This is the upper arm of a hand-wound scissor jack that lifts a robot arm; four a year, for outdoor use. Its top pivot is a 13.97 mm pin between cheeks 48.6 mm apart, which are joined by a floor 24 mm above the pin's axis. Its knee, 332 mm away, turns on 12 mm shoulder screws. There it lies between the lower arm's flanges, 49 mm apart, and itself straddles a nut block 42.2 mm wide and 26 mm square. From the knee a 16 mm screw runs back along the arm's inner side, 10.5° off the arm's line when lowered and 34° when raised. At the top pivot a 5 mm thick toothed sector lies inside each side of the arm, on a 5 mm dowel 12 mm from the pivot, 151.5° round from the line to the knee, on the screw's side. A strip 42.8 mm wide will be welded in against twist. The arm sees 430 N of thrust, 37 N m of twist and, through the sectors and their dowels, 34 N m of bending.

The screw needs one side open and the sectors need two parallel walls, so the arm is a channel, laser-cut and bent from 2.5 mm S355. It is 48 mm wide. That leaves 0.3 mm a side in the cheeks and 1 mm in all at the knee, room for what two bent channels scatter. Inside it is 43 mm, enough for the nut block and the strip.

The flanges are 41 mm deep and end in a 17 mm radius round each pivot, which leaves 10 mm of steel round the 14 mm hole, but only 2.5 mm on each side of the dowel's. The bending puts 1430 N on each dowel hole, 115 MPa on its wall, which S355 bears. The web stops 22 mm short of both pivots, so the block can turn with its screw and the arm clears the floor between the cheeks.

Bending would spoil the alignment of cut holes, and so would welding the strip in. The pivot, knee and dowel holes are therefore reamed through both flanges after both: 14 mm for 0.03 of play on the pin, 12.05 at the knee, and 4.98 to grip the dowel.

CAD program (FreeCAD, mm):

```python
"""Jack strut."""

import math
import FreeCAD as App
import Part
from FreeCAD import Vector

PRESS = 0.02
X, Z = Vector(1, 0, 0), Vector(0, 0, 1)
MID_Z = 560
TOP_Z = 745
DECK_T = 4
JACK_ARM = 332
JACK_PIVOT = 27
JACK_TEETH = 20
JACK_T, LEG_W, ARM_WEB, ARM_R, ARM_END = 2.5, 54, 24, 17, 22
STRUT_W = LEG_W - 2 * JACK_T - 1  # the knee's end play takes up what two bent channels scatter
JACK_PLATE = (110, 230, 3)
PIVOT_D = 14
KNEE_D = 12
KNEE_PLAY = 0.05
JACK_DOWEL = (5, 8)
JACK_DOWEL_R = 12
JACK_PITCH = 360 / JACK_TEETH
JACK_LOW, JACK_HIGH = MID_Z + DECK_T + JACK_PLATE[2] + JACK_PIVOT, TOP_Z - JACK_PLATE[2] - JACK_PIVOT
JACK_RISE = (JACK_HIGH - JACK_LOW) / 2
JACK_ANGLE = math.degrees(math.asin(JACK_RISE / JACK_ARM))


def polar(r, degrees):
    return Vector(r * math.cos(math.radians(degrees)), r * math.sin(math.radians(degrees)), 0)


def bar_shape(a, b, radius):
    """A link's outline, round about both of its pivots."""
    along = (b - a).normalize() * radius
    side = Z.cross(along)
    return Part.Face(Part.Wire([
        Part.Arc(a + side, a - along, a - side).toShape(),
        Part.LineSegment(a - side, b - side).toShape(),
        Part.Arc(b - side, b + along, b + side).toShape(),
        Part.LineSegment(b + side, a + side).toShape(),
    ]))


def rounded_block(width, height, length, radius):
    """A block along X below y = 0, its two long bottom edges rounded."""
    block = Part.makeBox(length, height, width, Vector(0, -height, -width / 2))
    bottom = [e for e in block.Edges
              if e.BoundBox.XLength > length / 2 and abs(e.CenterOfMass.y + height) < 1e-3]
    return block.makeFillet(radius, bottom)


def channel(width, height, t, radius, length):
    outer = rounded_block(width, height, length, radius + t)
    inner = rounded_block(width - 2 * t, height - t, length, radius)
    return outer.cut(inner)


SECTOR_TURN = 180 - JACK_ANGLE - JACK_PITCH  # where an arm's dowels stand, from its own line


def jack_pivots(width):
    places = (
        (Vector(0, 0, 0), PIVOT_D),
        (polar(JACK_DOWEL_R, SECTOR_TURN), JACK_DOWEL[0] - PRESS),
        (Vector(JACK_ARM, 0, 0), KNEE_D + KNEE_PLAY),
    )
    return [Part.makeCylinder(d / 2, width + 2, at - Z * (width / 2 + 1)) for at, d in places]


width = STRUT_W

strut = channel(width, ARM_WEB, JACK_T, 4, JACK_ARM - 2 * ARM_END).translated(X * ARM_END)
plates = []
for side in (-1, 1):
    at = Z * (side * width / 2)
    plates.append(bar_shape(at, at + X * JACK_ARM, ARM_R).extrude(Z * (-side * JACK_T)))
strut = strut.multiFuse(plates).removeSplitter()
strut = strut.cut(jack_pivots(width))

result = strut
Part.show(result)
```
